Inside the base of a filling machine, two cross-members hold up the linear axis that moves its table. Design one. Datum: middle of its top face, y across the machine, z up.

- It spans between steel posts, 25.4 square, whose inner faces are at y ±172.6.
- The axis bed lies on top, with a floor 8 thick. M5 x 16 screws come down through it at y ±7.
- An earth lug needs an M4 screw on top at y 140, and a cable clamp one from below at y -135. Each reaches about 7 deep.
- As the table travels beyond the supports, one member sees up to 300 N down or 120 N up.
- Wiring passes below z -21.
- 400 a year.

Solid square bar suits this better than tube: every fixing is a blind thread, and the bar has metal for it wherever it falls. The 19.05 mm size stays 2 mm above the wiring. It also leaves 3.2 mm of the post's width on either side for the weld bead.

Taken as simply supported, 300 N in the middle of 345 mm gives 25.9 N m. At the section weakened by an M5 hole that is about 28 MPa, and the bar sags 0.11 mm.

The two M5 threads are 10 mm deep for the 8 mm of screw that comes through the bed, and they also hold the axis down when the load reverses. The M4 threads for earth and clamp are 9 mm deep.

S235 bar is sawn to 345.2 mm, drilled, tapped, and welded between the posts. It is coated with the frame, with its four threads plugged against the paint. A serrated washer under the earth lug bites through the coat to bare steel.

The part in CadQuery (millimetres):

```python
"""Bearer."""

import cadquery as cq

SHEET = 1.52
PITCH = {3: 0.5, 4: 0.7, 5: 0.8, 6: 1.0, 8: 1.25}  # ISO 261, coarse


def both(half, middle=0):
    return (middle - half, middle + half)


SIDE = 200
INNER = SIDE - SHEET
TUBE = 25.4
BEARER = 19.05
FRAME_Y = INNER - TUBE / 2
BEARER_TOP = 180
SHELL_ROOM = 0.5  # the posts stand this much further in than the frame's outer rails, to clear the sheet metal round the base
POST_Y = FRAME_Y - SHELL_ROOM
BEARER_X = (290, 450)
LOOM_D = 26
LOOM_CLAMP_T = 2
LOOM_TAB = 21
LOOM_RISE = LOOM_D / 2 + LOOM_CLAMP_T
LOOM_FIXED = (BEARER_X[1], -156, BEARER_TOP - BEARER - LOOM_RISE)
FRAME_EARTH_Y = 140
BED_BOLT_Y = both(7)


def tap(part, face, at, m, depth):
    """A blind thread, with the tap drill running two pitches further."""
    for d, deep in ((m, depth), (m - PITCH[m], depth + 2 * PITCH[m])):
        part = part.faces(face).workplane(origin=at).hole(d, deep)
    return part


bearer = cq.Workplane("XY", origin=(0, 0, -BEARER)).box(
    BEARER, 2 * (POST_Y - TUBE / 2), BEARER, centered=(True, True, False)
)
for y in BED_BOLT_Y:
    bearer = tap(bearer, ">Z", (0, y, 0), 5, 10)
bearer = tap(bearer, ">Z", (0, FRAME_EARTH_Y, 0), 4, 9)
bearer = tap(bearer, "<Z", (0, LOOM_FIXED[1] + LOOM_TAB, -BEARER), 4, 9)

result = bearer
```
